- Needed: 40 a year, two to a machine, to prop the free end of a camera beam from a rail below.
- The rail's level top lies 934 mm above the floor; the beam's level underside is at 2,109.2 mm. The beam is 50.8 mm wide with corners rounded to 6 mm, so its underside is flat to 19.4 mm from its centre line.
- Seen along the beam, the brace's axis meets the rail 333 mm from the beam's centre line and the beam 12 mm from it. The second brace leans the opposite way.
- Both neighbours are mild steel and are welded up with the frame.
- Across its lean, the brace has 30 mm of width to stand on.
- Load: a person pushes the beam's end with 100 N along the rail; half the beam's weight, about 20 N, comes on top.
- Painted frame in a dry hall.

The rise of 1,175.2 mm and the offset of 321 mm give a lean of 15.3° and an axis length of 1,218 mm. Both ends are sawn at that angle and parallel to each other, so they lie level on rail and beam, and one piece turned round serves both sides. At the beam the brace reaches 23.5 mm from the centre line, 4.1 mm past the flat, so its outer wall stands over the rounded corner with a gap of up to 1.6 mm, which the weld fills.

A push of 100 N puts 100 / (2 sin 15.3°) = 190 N into each brace. Square tube of 22.2 mm with a 2.4 mm wall buckles at about 16.5 kN with pinned ends, so the load leaves the size open. This tube fits the 30 mm width with room for a weld on each side.

It is S235 like its neighbours. Welding closes both ends, so a 3.5 mm vent near the foot lets hot air out. Paint goes on after welding.

The model, in build123d:

```python
"""Brace. Drawn with its axis upright on z, from the rail at z = 0 to the beam; in place it leans toward +y, which brings both ends level."""

import math
from build123d import *

BEAM = 50.8
BRACE, BRACE_WALL, BRACE_R = 22.2, 2.4, 3
RAIL_Z = 934
TOP_Z = 2160
BRACE_GAP = 12
BRACE_SPREAD = 333
BRACE_RISE = TOP_Z - BEAM - RAIL_Z
BRACE_LEAN = math.degrees(math.atan2(BRACE_SPREAD - BRACE_GAP, BRACE_RISE))
BRACE_LENGTH = BRACE_RISE / math.cos(math.radians(BRACE_LEAN))
SMALL_VENT = 3.5
X = Vector(1, 0, 0)
CUT = Mode.SUBTRACT


def tan(degrees):
    return math.tan(math.radians(degrees))


def aim(at, towards):
    """A place at a point, with its z axis that way."""
    return Plane(origin=at, z_dir=towards).location


def rod(d, spots, towards, length, mode=Mode.ADD):
    with Locations(*[aim(s, towards) for s in spots]):
        Cylinder(d / 2, length, align=(Align.CENTER, Align.CENTER, Align.MIN), mode=mode)


def drill(d, spots, towards, depth):
    rod(d, spots, towards, depth, CUT)


with BuildPart() as p:
    with BuildSketch(Plane.XY.offset(-BRACE)):
        RectangleRounded(BRACE, BRACE, BRACE_R)
        RectangleRounded(BRACE - 2 * BRACE_WALL, BRACE - 2 * BRACE_WALL, BRACE_R - BRACE_WALL, mode=CUT)
    extrude(amount=BRACE_LENGTH + 2 * BRACE)
    for z, keep in ((0, Keep.TOP), (BRACE_LENGTH, Keep.BOTTOM)):
        split(bisect_by=Plane((0, 0, z), z_dir=(0, -tan(BRACE_LEAN), 1)), keep=keep)
    drill(SMALL_VENT, [(BRACE / 2, 0, 60)], -X, BRACE_WALL)

result = p.part
```
